We need a holder for the hip pitch drive of a running robot, 20 a year. It joins that drive to the plate on the roll drive behind it. Measure from the hip centre: x forward, y inward, z up.

The drive's mounting face lies at y = 60 and looks toward the hip. Its flange is 122 mm across and 12 mm thick, with ten M4 threads on a 114 mm circle. A 104 mm pilot stands 4 mm proud, and the output passes through the middle.

The roll plate's front face is at x = -80. It has a groove 2 mm deep, 16.05 mm wide and 80 mm tall, centred on y = 58 and z = 0, with four M6 screws at z = ±10 and ±30.

The thigh's flat side turns past at y = 48. The drive's peak torque is 295 N m about y, and a landing adds 1.24 kN upward at the hip centre.

The thigh turns past at y = 48, so the ring must end before that. I make it 16 mm thick, from y = 50 to 66, and sink the M4 heads into its face with 5.5 mm of metal under them.

It is 7075-T6, milled from both sides. The drive's pilot centres in the bore, and a 6 mm rim, 4.5 mm thick, surrounds its flange. The ring is 132 mm across.

A foot 80 mm tall reaches back to x = -82 and keys into the groove, so sideways twist doesn't rest on the screws alone. At the foot the moment is 295 + 1.24 kN × 0.082 m = 397 N m. Tipping about the foot's edge, the furthest M6 takes 397 × 0.07 / 0.0084 = 3.3 kN, well within its preload. The threads are 12 mm deep, and 20 mm fillets lead the foot into the ring.

The model, in CadQuery:

```python
"""Pitch ring."""

import cadquery as cq

METRIC = {3: (0.5, 3.4, 6, 5.5, 2.5), 4: (0.7, 4.5, 8, 7, 3), 5: (0.8, 5.5, 10, 8.5, 4), 6: (1, 6.6, 11, 10, 5), 8: (1.25, 9, 15, 13, 6), 10: (1.5, 11, 18, 16, 8)}
MOUNT_PCD, MOUNT_SCREWS, MOUNT_T, MOUNT_GRIP = 114, 10, 10, 5.5
OUTPUT_Z = 14
OUTPUT_PILOT = 2
CLAMP_D = 104
CUP_BORE = 123
ROLL_MOUNT, PITCH_MOUNT, CHEEK_T, RING_R = -106, 60, 16, 66
ROLL_SCREWS = (-30, -10, 10, 30)
ROLL_R = 40
ROLL_T = 14
ROLL_BACK = ROLL_MOUNT + OUTPUT_Z - OUTPUT_PILOT


def tapped(body, size, places, plane, depth):
    """Blind threads; the core hole runs three pitches further."""
    pitch = METRIC[size][0]
    return (
        body.copyWorkplane(plane)
        .pushPoints(places).circle(size / 2).cutBlind(depth)
        .pushPoints(places).circle(round(size - pitch, 1) / 2).cutBlind(depth + 3 * pitch)
    )


def drive_seat(body, plane):
    """Pilot bore and ten counterbored holes for a leg drive, entered from the far side of its mount."""
    _, clearance, head = METRIC[4][:3]
    return (
        body.copyWorkplane(plane)
        .pushPoints([(0, 0)]).hole(CLAMP_D + 0.05)
        .copyWorkplane(plane)
        .polarArray(MOUNT_PCD / 2, 90, 360, MOUNT_SCREWS)
        .cboreHole(clearance, head, MOUNT_T - MOUNT_GRIP)
    )


RING_Y = (PITCH_MOUNT - MOUNT_T, PITCH_MOUNT - MOUNT_T + CHEEK_T)
RING_FOOT = ROLL_BACK + ROLL_T - OUTPUT_PILOT
ROLL_HOLES = [(sum(RING_Y) / 2, z) for z in ROLL_SCREWS]

back = cq.Workplane("XZ", origin=(0, RING_Y[0], 0))
mount = cq.Workplane("XZ", origin=(0, PITCH_MOUNT, 0))
foot = cq.Workplane("YZ", origin=(RING_FOOT, 0, 0))

# ring and foot, blended where they meet
piece = (
    cq.Workplane("XZ", origin=(0, RING_Y[0], 0))
    .circle(RING_R).extrude(-CHEEK_T)
    .moveTo(RING_FOOT / 2, 0).rect(-RING_FOOT, 2 * ROLL_R).extrude(-CHEEK_T)
    .edges("|Y").filter(lambda e: RING_FOOT + 1 < e.Center().x < 0).fillet(20)
)
piece = piece.copyWorkplane(mount).circle(CUP_BORE / 2).cutBlind(PITCH_MOUNT - RING_Y[1])
piece = drive_seat(piece, back)
piece = tapped(piece, 6, ROLL_HOLES, foot, 12)

result = piece
```
